Four of these sliding mounts carry the floating shell of a robotic mower and let it shift when it hits something: 10 mm backward and 5 mm forward or sideways. Each slides dry on a flat roof of glass-filled nylon, under a fixed cap 17 mm above the roof with an opening 24 mm wide, and holds the shell 32 mm above the roof with an M5 screw from above; four springs, 12 mm across and pressing with 23 N each, lie crosswise with their axes 10 mm above the roof and their inner ends 12 mm from the centre. In two of the four, a sensor under the roof reads an 8 × 3 mm magnet, lifting the mower by its shell pulls up with 70 N, and 6,000 are needed a year.

Acetal slides on nylon without grease, and 6,000 a year pay for a mould. The shell pushes 32 mm up while the springs push back at 10 mm, which tips the mount, so its foot is a disc of 40 mm.

Above the foot stands a hollow square hub, 24 mm across, that gives each spring a flat face. Pairs of ribs reach 3 mm further out on each side and cradle the spring ends. The ribs at the sides also catch under the cap when someone lifts the shell. Hub and ribs end at 16.7 mm, so 0.3 mm of play remains.

A 14 mm post goes up through the cap to the shell. Its top has a 7.4 mm hole for a self-tapping brass insert, since an M5 thread cut in acetal would wear with repeated removal. All four have the magnet's pocket in the underside, so one mould serves; the roof shuts the magnet in, and no acetal lies between it and the sensor. In a pocket just as deep as the magnet, 3 mm, a magnet 0.1 mm too thick would stand proud, lift the foot and scrape the roof. The pocket is therefore 3.3 mm deep, and with the magnet pressed fully home even that one stays 0.2 mm clear of the roof.

CAD program (build123d, mm):

```python
"""Bump disc. The post takes a self-tapping insert; the magnet's pocket is closed by the roof on which the disc slides."""

import math
from build123d import *

WALL = 3
DRAFT = 1
PIN_DRAFT = 0.55
POST_TOP = 257
ROOF_Z = 225
SEAT_HALF = 36
SEAT_H = 17
DISC_D, DISC_HUB, POST_D, SPRING_Z, INSERT, INSERT_HOLE = 40, 24, 14, 10, (8, 10), 7.4
BUMP_SPRING = dict(wire=1.2, outer=12, active_coils=7, free_length=35, fitted_length=SEAT_HALF - DISC_HUB / 2)
MAGNET, POCKET = (8, 3), 3.3  # POCKET: its depth, which keeps a thick magnet clear of the roof


def tan(angle):
    return math.tan(math.radians(angle))


def outline(points, at=Plane.XY, grow=0.0):
    """A face from corners (u, v) or (u, v, radius), moved outward by grow."""
    spots = [Vector(*p[:2]) for p in points]
    hand = math.copysign(1, sum(a.cross(b).Z for a, b in zip(spots, spots[1:] + spots[:1])))
    corners = []
    for k, p in enumerate(points):
        a, b = (spots[k] - spots[k - 1]).normalized(), (spots[(k + 1) % len(spots)] - spots[k]).normalized()
        turn = math.atan2(a.cross(b).Z, a.dot(b))
        tip = spots[k] + Vector(a.Y + b.Y, -a.X - b.X) * (hand * grow / (1 + a.dot(b)))
        r = max(p[2] + grow * hand * math.copysign(1, turn), 0.3) if len(p) > 2 else 0
        reach = r * abs(math.tan(turn / 2))
        corners.append((tip - a * reach, tip + (b - a).normalized() * (r / math.cos(turn / 2) - r), tip + b * reach) if r else (tip,))
    edges = []
    for this, following in zip(corners, corners[1:] + corners[:1]):
        edges += [Edge.make_three_point_arc(*this)] if len(this) > 1 else []
        edges += [Edge.make_line(this[-1], following[0])] if (this[-1] - following[0]).length > 1e-6 else []
    return at * Face(Wire(edges))


def drafted(points, start, end, grow=0.0, draft=DRAFT, at=Plane.XY):
    """A prism between two offsets of a plane, which narrows from start to end."""
    wires = [outline(points, at.offset(h), grow - abs(h - start) * tan(draft)).outer_wire() for h in (start, end)]
    return Solid.make_loft(wires, ruled=True) if draft else Solid.extrude(Face(wires[0]), at.z_dir * (end - start))


def peg(at, d, length, draft=0.0, way=(0, 0, 1)):
    """A round boss or hole of diameter d at its root; a negative length goes against the way."""
    plane = Plane(at, z_dir=Vector(way) * math.copysign(1, length))
    return Solid.make_cone(d / 2, d / 2 - abs(length) * tan(draft), abs(length), plane) if draft else Solid.make_cylinder(d / 2, abs(length), plane)


def oblong(xs, ys, r=None):
    return [(x, y, r) if r else (x, y) for x, y in ((xs[0], ys[0]), (xs[1], ys[0]), (xs[1], ys[1]), (xs[0], ys[1]))]


def spun(points):
    """A section of corners (r, z) or (r, z, radius) for revolving about Z."""
    return outline(points, Plane.XZ)


def seat_outline(half, r):
    return oblong((-half, half), (-half, half), r)


CRADLE_RIBS = [s * (BUMP_SPRING["outer"] / 2 + 1.4) for s in (1, -1)]

post, lean = POST_TOP - ROOF_Z, SPRING_Z - BUMP_SPRING["outer"] / 2 - WALL
with BuildPart() as disc:
    revolve(spun([(0, 0), (DISC_D / 2 - 0.5, 0), (DISC_D / 2, 0.5), (DISC_D / 2 - 0.1, WALL), (0, WALL)]), Axis.Z)
    add(drafted(seat_outline(DISC_HUB / 2, 2), WALL, SEAT_H - 0.3, lean * tan(DRAFT)))
    add(drafted(seat_outline(DISC_HUB / 2 - 2.2, 1), SEAT_H, WALL), mode=Mode.SUBTRACT)
    with PolarLocations(0, 4):
        add([drafted(oblong((DISC_HUB / 2 - 1, DISC_HUB / 2 + 3), (v - 1, v + 1)), WALL, SEAT_H - 0.3) for v in CRADLE_RIBS])
    add(peg((0, 0, WALL), POST_D + 0.26, post - WALL, 0.6))
    add([peg((0, 0, 0), MAGNET[0] - 0.08, POCKET), peg((0, 0, POCKET), 7.2, post - 14 - POCKET, DRAFT), peg((0, 0, post), INSERT_HOLE, -INSERT[1] - 1.5, PIN_DRAFT)], mode=Mode.SUBTRACT)

result = disc.part
```
